Between pump and motor, a coupling turns in a room half full of oil. We need a carrier for the shaft seal that keeps this oil out of the motor.

The carrier fits the aluminium centre housing from the motor side. Its datum is a milled face there, 56 mm across. Ahead of the face is a 34 mm bore, 6.5 mm deep, whose mouth opens to 35.4 mm over the first 1.2 mm. An O-ring, 30.5 × 2 mm, must seal in this bore. Three M4 threads lie on a 22 mm radius, at 90, 210 and 330°.

The seal is a standard 18 × 28 × 6 mm with a rubber jacket, pressed in from the oil side. It must lie within the shaft's hardened track, from 3 mm ahead of the face to 4 mm behind it. The 18 mm shaft turns at 1,440 rpm and must run true to the lip. Behind the face, a 26 mm collar on the shaft starts at 17 mm. Oil is at 70 to 90 °C and up to 0.1 bar. Yearly need: 2,000.

The seal lip must be true to the shaft, so its seat has to be true to the spigot that centres the carrier. Both open towards the same end, and I turn them in one chucking. The material is 6061 aluminium, which grows with the housing and so keeps the fit when warm.

The spigot is 33.96 mm in the 34 mm bore. Its O-ring groove starts 1.85 mm from the flange, past the bore's 1.2 mm lead-in. It is 31 mm at the bottom, which leaves 1.5 mm for the 2 mm cord: a quarter of squeeze.

The seal's seat is 28 mm across and 9 mm deep, with a lead-in at its mouth. The seal bottoms 3 mm behind the housing face and ends 3 mm ahead of it, on the hardened track. Between seat and groove 1.5 mm of wall remains.

The flange is 55 mm across and 5 mm thick, with three 4.5 mm holes. Its 19 mm centre hole clears the shaft by 0.5 mm all round, and 2 mm of metal stays behind the seal.

CAD program (FreeCAD, mm):

```python
"""Seal sleeve."""

from math import cos, radians, sin
import FreeCAD as App
import Part
from FreeCAD import Vector

JOURNAL = 18
PLAY = 0.04
SEAL_D = 28
SEAL_LEAD = (0.4, 1)
SLEEVE_D = 55
SLEEVE_T = 5
SLEEVE_NOSE = 34
SLEEVE_NOSE_L = 6
SLEEVE_SEAT = 9


def polar(r, angle):
    return r * cos(radians(angle)), r * sin(radians(angle))


SLEEVE_SCREWS = [polar(22, a) for a in (90, 210, 330)]


def ring(inside, outside, height, z):
    outer = Part.makeCylinder(outside / 2, height, Vector(0, 0, z))
    return outer.cut(Part.makeCylinder(inside / 2, height, Vector(0, 0, z)))


def seal_seat(z, depth):
    """A shaft seal's seat from its mouth at z."""
    widening, lead = SEAL_LEAD
    mouth = Part.makeCone(SEAL_D / 2 + widening, SEAL_D / 2, lead, Vector(0, 0, z))
    seat = Part.makeCylinder(SEAL_D / 2, depth - lead, Vector(0, 0, z + lead))
    return mouth.fuse(seat)


SLEEVE_GROOVE = SLEEVE_NOSE - 3, -4.5, 2.65  # diameter, start, width

sleeve = Part.makeCylinder(SLEEVE_D / 2, SLEEVE_T)
nose = Part.makeCylinder((SLEEVE_NOSE - PLAY) / 2, SLEEVE_NOSE_L, Vector(0, 0, -SLEEVE_NOSE_L))
sleeve = sleeve.fuse(nose).removeSplitter()

groove_d, groove_z, groove_w = SLEEVE_GROOVE
sleeve = sleeve.cut(ring(groove_d, SLEEVE_NOSE, groove_w, groove_z))
sleeve = sleeve.cut(seal_seat(-SLEEVE_NOSE_L, SLEEVE_SEAT))
sleeve = sleeve.cut(
    Part.makeCylinder(JOURNAL / 2 + 0.5, SLEEVE_NOSE_L + SLEEVE_T, Vector(0, 0, -SLEEVE_NOSE_L))
)
for x, y in SLEEVE_SCREWS:
    sleeve = sleeve.cut(Part.makeCylinder(4.5 / 2, SLEEVE_T, Vector(x, y, 0)))

result = sleeve.removeSplitter()
Part.show(result)
```
